The small wheels of a tracked robot run in pairs, one half on each side of a cast aluminium frame. Please design the fixed axle that carries a pair.

All sizes count from the frame's middle plane. The frame is 28 mm thick and has a 14 mm bore, and the axle must stay put in it without turning. Each wheel half has a sealed bearing 10 x 26 x 12, standing from 20 to 32 mm out. Its inner ring is clamped by a washer and an M5 screw from the outside. The wheel's bore is 22 mm wide between frame and bearing.

In the worst case the loaded robot's whole 380 N stands on one half, at the middle of its bearing. The axle lives in mud and water. Yearly need: 480.

At 480 a year this is a bar job: turned in a collet and tapped at both ends. The bar is 6061-T6, left bare. 7075 would be stronger in the thin journals, but it is wrong for mud and water: it pits there, and can crack under the lasting pull of the screws.

The seat is 14.03 mm, pressed into the 14 mm bore. A collar 17.5 mm across and 1.5 thick stops against the frame's face, so the press sets the position and no gauge is needed. The collar stands clear inside the wheel's 22 mm bore.

The shoulders lie 20 mm out on both sides and locate the bearings. Each journal is 9.99 mm and ends at 31.6 mm, which is 0.4 mm short of the bearing's face. The washer therefore presses on the ring and not on the axle.

The journal is weakest at its shoulder, where the M5 thread also reaches. 380 N on a 6 mm lever gives about 25 MPa there. A screw preload of 4.5 kN adds about 77 MPa, which makes some 100 MPa in all; 6061-T6 yields at about 275 MPa, so it is strong enough.

CAD program (CadQuery, mm):

```python
"""Road axle, turned from bare 6061-T6 bar."""

import cadquery as cq

BEARING_SEAT = 20  # inner face of each free wheel's bearing
ROAD_BEARING = (10, 26, 12)
ROAD_SEAT = 14
PRESS = 0.03
FRAME_HALF = 14
THREAD_PITCH = {3: 0.5, 4: 0.7, 5: 0.8, 6: 1, 8: 1.25}
SIDES = (-1, 1)


def half_section(outside):
    """The section of a solid round piece about Z: its outside as (diameter, z), with z rising."""
    points = [(d / 2, z) for d, z in outside]
    return cq.Workplane("XZ").polyline([(0, points[0][1]), *points, (0, points[-1][1])]).close()


def steps(start, *lengths):
    """A stepped outline from z = start: (diameter, z at which it ends)."""
    starts = [start, *(z for _, z in lengths)]
    return [(d, at) for (d, z), before in zip(lengths, starts) for at in (before, z)]


def drilled_depth(d, thread):
    return thread + 1.6 * THREAD_PITCH[d]


def tapped(d, thread):
    """A blind tapped hole down from z = 0, with its core hole and the drill's point."""
    core, end = d - THREAD_PITCH[d], -drilled_depth(d, thread)
    section = half_section([(0.01, end - 0.3 * core), (core, end), (core, -thread), (d, -thread), (d, 0)])
    return section.revolve(360, (0, 0, 0), (0, 1, 0))


def axle_outline(bearing, seat, stop):
    """A journal at each end, a seat that is pressed in, and a collar that stops it."""
    journal, end = bearing[0] - 0.01, BEARING_SEAT + bearing[2] - 0.4
    return [
        (journal - 1, -end),
        *steps(0.5 - end, (journal, -BEARING_SEAT)),
        (seat - 1, -BEARING_SEAT),
        *steps(1.5 - BEARING_SEAT, (seat + PRESS, stop), (seat + 3.5, stop + 1.5)),
        *steps(stop + 1.5, (seat, BEARING_SEAT), (journal, end - 0.5)),
        (journal - 1, end),
    ]


ROAD_AXLE = axle_outline(ROAD_BEARING, ROAD_SEAT, FRAME_HALF)
END_THREAD = {5: 12, 6: 16}


def shaft(outline, screw):
    """A turned shaft with a tapped hole in each end."""
    piece = half_section(outline).revolve(360, (0, 0, 0), (0, 1, 0))
    hole = tapped(screw, END_THREAD[screw])
    for face in SIDES:
        cutter = hole if face > 0 else hole.rotate((0, 0, 0), (1, 0, 0), 180)
        piece = piece.cut(cutter.translate((0, 0, face * outline[-1][1])))
    return piece


def make_road_axle():
    return shaft(ROAD_AXLE, 5)


result = make_road_axle()
```
